The pusher of a syringe pump stands just above the deck and presses the plunger with up to 70 N, 21 to 30 mm above the deck depending on the syringe. Below, it joins a carriage through a deck slot 8.5 wide and 100 long, with 90 mm of travel. Heights are from the deck. The carriage has a channel 7.05 wide, with its floor at -10 and its walls up to -3, and two 2.5 mm cross pins at -6.5, 10.5 apart along the travel. On the pusher's centre a 5 mm stem turns and slides vertically, through a ramp bush 10.54 across and 8 high whose top is at 22. An 8.5 mm spring stands on the bush. A 5 mm stop rod runs along the travel at 5.5, 8.5 in front of centre, and must be clamped at any setting. Ethanol wipes; 300 a year.

Every plunger's axis has to meet the face, so the body rises from 1 to 32 mm above the deck, 2 mm past the highest one. It is 28 wide and 16 thick, milled from 6061 and anodised black against wear and ethanol.

The neck through the slot is 8 x 7 mm, which leaves 0.75 mm on each side and 1 mm at each end of the travel. It is the weakest section: 70 N x 33 mm, with the 5.1 mm stem hole taken out, gives 35 MPa. Below it a tongue 16 long and 7 wide fills the channel, and the two pins press into 2.48 mm holes.

From the top, in one line, come a spring well 10.7 x 10 deep, a 10.5 mm seat into which the ramp bush is pressed, and the stem hole. The rod has a 5.1 mm hole with an M3 set screw from the front. Two M3 holes in the face away from the plunger are spare.

The model, in CadQuery:

```python
"""Pusher.

Z is up from the body's underside, 1 mm above the deck; X runs along the travel, away from the plunger.
PUSHER_Z, ROD_Z and SCREW_Z (the lead screw's axis) are heights from the table, 42 mm below the deck.
CROSS_Z is the cross pins' height above that axis.
"""

import cadquery as cq

AXIS_Y = 80  # the plane of syringe, slot and lead screw
SCREW_Z = 21
TONGUE_W = 7
TONGUE_H = 11
NECK_L = 8
NECK_H = 4
CROSS_X, CROSS_Z = (-5.25, 5.25), 14.5
PUSHER_Z = 43
PUSHER_L = 16
PUSHER_W = 28
PUSHER_H = 31
CATCH_Y, CATCH_Z, CATCH_DEEP, WELL_D, WELL_DEEP = (-11, 11), 15, 6, 10.7, 10
CHAMBER_D = 10.5
STEM_HOLE = 5.1
RAMP_H = 8
PIN_HOLE = 2.48
ROD_Y = 71.5
ROD_Z = 47.5
ROD_HOLE = 5.1
CORE = {2: 1.6, 3: 2.5, 4: 3.3, 6: 5}  # tap drills
BEVEL = 0.3
UP = (True, True, False)


def tap_hole(body, points, size, depth):
    """A tapped blind hole, with the drilled hole under it."""
    return (
        body.pushPoints(points)
        .hole(size, depth)
        .pushPoints(points)
        .hole(CORE[size], depth + size / 2)
    )


rod_y, rod_z = ROD_Y - AXIS_Y, ROD_Z - PUSHER_Z
top = cq.Workplane("XY", origin=(0, 0, PUSHER_H))
side = cq.Workplane("YZ", origin=(PUSHER_L / 2, 0, 0))
front = cq.Workplane("XZ", origin=(0, -PUSHER_W / 2, 0))

neck = cq.Workplane("XY", origin=(0, 0, -NECK_H)).box(NECK_L, TONGUE_W, NECK_H, centered=UP)
tongue = cq.Workplane("XY", origin=(0, 0, -TONGUE_H)).box(
    PUSHER_L, TONGUE_W, TONGUE_H - NECK_H, centered=UP
)

pusher = (
    cq.Workplane("XY")
    .box(PUSHER_L, PUSHER_W, PUSHER_H, centered=UP)
    .faces(">Z")
    .edges()
    .chamfer(BEVEL)
    .union(neck)
    .union(tongue)
)
pusher = (
    pusher.copyWorkplane(top)
    .pushPoints([(0, 0)])
    .cboreHole(STEM_HOLE, WELL_D, WELL_DEEP)
    .pushPoints([(0, 0)])
    .hole(CHAMBER_D, WELL_DEEP + RAMP_H)
)
pusher = pusher.copyWorkplane(side).pushPoints([(rod_y, rod_z)]).hole(ROD_HOLE)
pusher = pusher.copyWorkplane(front).pushPoints([(0, rod_z)]).hole(3, PUSHER_W / 2 + rod_y)
pusher = tap_hole(pusher.copyWorkplane(side), [(y, CATCH_Z) for y in CATCH_Y], 3, CATCH_DEEP)
pusher = (
    pusher.copyWorkplane(front)
    .pushPoints([(x, SCREW_Z + CROSS_Z - PUSHER_Z) for x in CROSS_X])
    .hole(PIN_HOLE)
)

result = pusher
```
